- Sits between a round panel connector and the flat top of a motor's aluminium housing, and keeps water out of both joints.
- Datum: the housing's flat, z up, on the connector's axis.
- Housing: M10 x 0.75 thread in a wall about 5 mm thick at its thinnest. The connector's tail must not stand out inside.
- Connector: 10 mm threaded tail below a hexagon 13.4 mm across flats.
- Seals: two O-rings, 10 mm bore, 1 mm cord, one for each joint.
- Room: the next connector's base has its centre 16 mm away and is 15 mm wide.
- Loads: the connector's tightening, and tugs on its cable.
- IP54, housing up to about 85 °C, 3,000 a year.

The tail is 10 mm long and the wall may be only 5 mm thick, so the base is 5 mm high. The tail then ends about level with the inside of the wall at its thinnest.

Each face has a recess 12.6 mm across and 0.75 mm deep. It squeezes the 1 mm cord by a quarter, after which the hexagon and the housing bear on solid plastic. The hexagon overlaps the recess by 0.4 mm at its flats.

The outline is a 15 mm square with small corner radii. That leaves 1 mm to the next base, and at least 1.1 mm of wall beside the recesses.

It is injection moulded in PA6-GF30, which is stiff enough at 85 °C to stay tight under the connector. The recesses form from the two mould halves. The sides have 1° of draft, and the hole widens from 10.25 to 10.4 mm so that the core pulls out.

The part in FreeCAD (millimetres):

```python
"""Bus connector base. With room for an O-ring against the housing and one under the connector's hexagon."""

import math

import FreeCAD as App
import Part
from FreeCAD import Vector

BASE_W = 15
BASE_L = 15
BASE_H = 5
TAIL_THREAD = 10
BASE_SEAL_ROOM = (12.6, 0.75)


def half_section(*corners):
    """The sketch of a turned piece: corners (diameter, z)."""
    points = [Vector(d / 2, 0, z) for d, z in corners]
    return Part.Face(Part.makePolygon(points + points[:1]))


def rounded_rectangle(width, length, radius, z):
    x, y = width / 2 - radius, length / 2 - radius
    arcs = [Part.makeCircle(radius, Vector(cx, cy, z), Vector(0, 0, 1), start, start + 90)
            for cx, cy, start in ((x, y, 0), (-x, y, 90), (-x, -y, 180), (x, -y, 270))]
    edges = []
    for k, arc in enumerate(arcs):
        following = arcs[(k + 1) % len(arcs)]
        edges += [arc, Part.makeLine(arc.Vertexes[-1].Point, following.Vertexes[0].Point)]
    return Part.Wire(edges)


room, deep = BASE_SEAL_ROOM
inset = BASE_H * math.tan(math.radians(1))
base = Part.makeLoft([rounded_rectangle(BASE_W, BASE_L, 0.6, 0),
                      rounded_rectangle(BASE_W - 2 * inset, BASE_L - 2 * inset, 0.6 - inset, BASE_H)], True, True)
bore = half_section((0, 0), (room, 0), (room, deep), (TAIL_THREAD + 0.25, deep), (TAIL_THREAD + 0.4, BASE_H - deep),
                    (room, BASE_H - deep), (room, BASE_H), (0, BASE_H)).revolve(Vector(0, 0, 0), Vector(0, 0, 1), 360)

result = base.cut(bore)
Part.show(result)
```
